This cap closes the front of a pig's battery housing and leaves a port for a screwed hood. Measure from its seat, which presses on a clamp ring of 70 mm outside and 48.2 mm inside diameter. Behind the seat is the housing's 40 mm H8 bore, whose mouth has a lead-in 1.5 mm long and 0.5 mm deep; six M4 screws on a 61 mm circle pull the cap home. In front, the hood's shoulder lands on the cap's outer face. Behind that shoulder the hood has a 25.95 mm shank, 7.7 mm long, with an O-ring groove at 3 to 5.65 mm, then an M24 x 1.5 thread from 10.2 to 19 mm. Outside pressure reaches 40 bar in water or fuel, and the front drive cup can push the ring forward with 4.1 kN. The cap must come out without prying. Make 20 a year.

Pressure pushes this cap inward, so a plain plug with O-rings seals it and the screws mainly have to hold the cup's thrust: 4,110 / 6 = 685 N each.

The plug is 39.95 mm in diameter and 13 mm long, with two grooves for a 2 mm cord and a tapered tip that guides it into the bore; the taper in the housing's mouth squeezes the rings into their grooves. The flange matches the ring at 70 mm. Its 8 mm thickness holds the hood's 26 mm seal bore: after a 1.5 mm lead-in, the bore is straight where the hood's O-ring sits. The M24 x 1.5 thread runs through the plug behind it.

Two M4 jacking threads lie on the screw circle, so screws push the cap out against the grip of its seals. It is turned from 316 bar, plug first, then held by the plug to bore and tap the port; the rim is drilled last.

The model, in CadQuery:

```python
"""Nose cap."""

from math import cos, radians, sin
import cadquery as cq

CLEAR = {2.2: 2.5, 3: 3.4, 4: 4.5}
EDGE = 0.5  # chamfer
GLAND_DEEP = 1.6
GLAND_WIDE = 2.65
SEAL_PLAY = 0.05
PLUG_LONG, GLANDS = 13, (3, 7.5)  # each gland's distance from the seat
LEAD_IN = (1.5, 0.5)  # long, deep
FLANGE_D = 70
BODY_BORE = 40
BOLT_CIRCLE, BOLTS, JACKS = 61, (30, 90, 150, 210, 270, 330), (0, 180)
CAP_THICK = 8
HOOD_SEAL_D = 26
HOOD_THREAD = 24


def band(x0, x1, d, edge0=EDGE, edge1=EDGE):
    """A diameter from x0 to x1 with chamfered ends; negative chamfers open a bore."""
    start = [(x0, d / 2 - edge0), (x0 + abs(edge0), d / 2)] if edge0 else [(x0, d / 2)]
    return start + ([(x1 - abs(edge1), d / 2), (x1, d / 2 - edge1)] if edge1 else [(x1, d / 2)])


def ring_of(circle, angles):
    """Places (y, z) on a bolt circle."""
    return [(-circle / 2 * sin(radians(a)), circle / 2 * cos(radians(a))) for a in angles]


def plug_outside(bore, seat=0):
    """The sealing plug of a closure, from its tip to the seat."""
    r, tip = (bore - SEAL_PLAY) / 2, seat - PLUG_LONG
    return [(tip, r - LEAD_IN[1]), (tip + LEAD_IN[0], r), (seat, r)]


def glands(bore, seat=0, places=GLANDS):
    """The rings that cut a plug's O-ring grooves."""
    return (
        cq.Workplane("XY")
        .pushPoints([(seat - at - GLAND_WIDE, bore / 2 - GLAND_DEEP) for at in places])
        .rect(GLAND_WIDE, GLAND_DEEP, centered=False)
        .revolve(360, (0, 0), (1, 0))
    )


def seal_mouth(x, d):
    """The lead-in of a seal's bore that opens toward +x."""
    return [(x - LEAD_IN[0], d / 2), (x, d / 2 + LEAD_IN[1])]


CAP_OUTSIDE = plug_outside(BODY_BORE) + band(0, CAP_THICK, FLANGE_D)
NOSE_CAP_INSIDE = band(-PLUG_LONG, 0, HOOD_THREAD, 0, 0) + [(0, HOOD_SEAL_D / 2), *seal_mouth(CAP_THICK, HOOD_SEAL_D)]

cap = (
    cq.Workplane("XY")
    .polyline(CAP_OUTSIDE + NOSE_CAP_INSIDE[::-1])
    .close()
    .revolve(360, (0, 0), (1, 0))
    .cut(glands(BODY_BORE))
)
cap = (
    cap.copyWorkplane(cq.Workplane("YZ", origin=(CAP_THICK, 0, 0)))
    .pushPoints(ring_of(BOLT_CIRCLE, BOLTS))
    .hole(CLEAR[4])
)
cap = (
    cap.copyWorkplane(cq.Workplane("YZ", origin=(CAP_THICK, 0, 0)))
    .pushPoints(ring_of(BOLT_CIRCLE, JACKS))
    .hole(4)
)

result = cap
```
